This piece insulates the front end of a bath tank that runs between −10 and 150 °C, and goes on before the tank is lowered into its frame. Measured from the tank's centre plane (x), forward (y) and up from the bench (z), in mm, the tank's outer front is at y 149 and its sides at x ±67, joined by 41 mm corners; its underside is at z 188 with a 13 mm edge. The frame's inner face stands at y 156.5 and its side flanges, from y 138 forward, at x ±84.5. Screw tips reach in to x ±79 at y 147, z 305. Side insulation meets the piece at y 137; the room runs from z 167 to 346. We need 2,000 a year.

Only 7.5 mm lies between tank and frame, so the front wall is 7 mm thick and leaves 0.5 mm for lowering the tank. That is thin: over a face of 110 × 157 mm, with 0.027 W/mK and 130 K across it, about 9 W escapes. More foam would need a deeper cabinet.

Rigid foam for 150 °C is moulded as a shallow cap and glued to the tank. It pulls from the mould forwards, the way it comes off the tank, so nothing is undercut.

At the seam its walls grow to about 18 mm, measured sideways, and the floor under the tank is 20 mm thick. The outer corners have a 50 mm radius. At the screws the foam therefore ends near x ±63, well inside their tips at ±79; a square corner would run into them. The whole cap is about 147 mm wide and passes between the frame's flanges.

The part in OpenSCAD (millimetres):

```openscad
// Front insulation.

$fn = 192;

T = 1;
HALF_D = 160;
FLANGE = 20;
FRAME_Y = HALF_D - 2 * T;
DECK_Z = 356;
RIM = 10;
TANK_W = 132;
TANK_L = 244;
TANK_Y = 26;
TANK_FLOOR = 189;
TANK_CORNER = 40;
PUNCH_R = 12;
FOAM_X = 84;
FOAM_FRONT = 156;
FOAM_LOW = 168;
FOAM_CORNER = 50;
// the side insulation slides in behind the frame's flanges and under the deck's rim at z 346
FOAM_SEAM = FRAME_Y - FLANGE - 1;
FOAM_TOP = DECK_Z - RIM - 1;


// A corner of the tank: an upright post with a rounded lower edge.
module tank_post(r, edge_r, h) {
    rotate_extrude()
        hull() {
            square([r - edge_r, h]);
            translate([0, edge_r]) square([r, h - edge_r]);
            translate([r - edge_r, edge_r]) circle(edge_r);
        }
}

// The shape inside the tank (grow 0) or inside its outer skin (grow T).
module tank_form(grow) {
    hull()
        for (x = [-1, 1], y = [-1, 1])
            translate([
                x * (TANK_W / 2 - TANK_CORNER),
                TANK_Y + y * (TANK_L / 2 - TANK_CORNER),
                TANK_FLOOR - grow
            ])
                tank_post(TANK_CORNER + grow, PUNCH_R + grow, DECK_Z - TANK_FLOOR);
}

// The outside of the cap on the tank's front.
module foam_block() {
    translate([0, 0, FOAM_LOW])
        linear_extrude(FOAM_TOP - FOAM_LOW)
            intersection() {
                hull()
                    for (x = [-1, 1])
                        translate([x * (FOAM_X - FOAM_CORNER), FOAM_FRONT - FOAM_CORNER])
                            circle(FOAM_CORNER);
                translate([-FOAM_X - 1, FOAM_SEAM])
                    square([2 * FOAM_X + 2, FOAM_FRONT - FOAM_SEAM + 1]);
            }
}

difference() {
    foam_block();
    tank_form(T);
}
```
